On top of a transformer's steel cover, an O-ring with a 41.2 mm bore and 5.3 mm cord must seal the gap between a 43 mm hole and a moulded neck, 42 to 42.3 mm across, against oil at 60 kPa. This part presses it into place: from the cover's top face, a stack of rings with a 42.5 mm bore and 58 mm outside rests on it at 8 mm, clamped by a nut on the neck, and a casting round it leaves 81 mm. The squeeze must not depend on how hard the nut is tightened, the clamped stack must be earthed through this part to the cover, which is left unpainted under it, and it stands outdoors; the need is 5,000 a year.

The O-ring has to press on two faces at once, the neck and the cover. A 45° cone does that, as it drives the cord into the corner between them.

The cone opens to 56.8 mm at the cover. With the neck and the cover it encloses a triangle whose largest circle is about 4.3 mm, so the 5.3 mm cord is squeezed by about 19 %. A flat foot from 56.8 to 62 mm meets the cover and ends the travel. More torque on the nut then loads the foot, not the rubber.

The foot also makes the earth contact, so the ring is steel, zinc-plated against the weather. It is turned from hollow bar, with foot, cone and bore in one chucking so that they run true. The 42.5 mm bore clears the neck, and the ring is 8 mm high.

The part in CadQuery (millimetres):

```python
"""Gland ring."""

import cadquery as cq

RING_BORE = 42.5
GLAND_D, GLAND_T, GLAND_MOUTH = 62, 8, 56.8

# the cone drives the seal against neck and cover; the foot limits the squeeze
result = (
    cq.Workplane("XZ")
    .polyline([
        (GLAND_MOUTH / 2, 0),
        (GLAND_D / 2, 0),
        (GLAND_D / 2, GLAND_T),
        (RING_BORE / 2, GLAND_T),
        (RING_BORE / 2, (GLAND_MOUTH - RING_BORE) / 2),
    ])
    .close()
    .revolve(360, (0, 0, 0), (0, 1, 0))
)
```
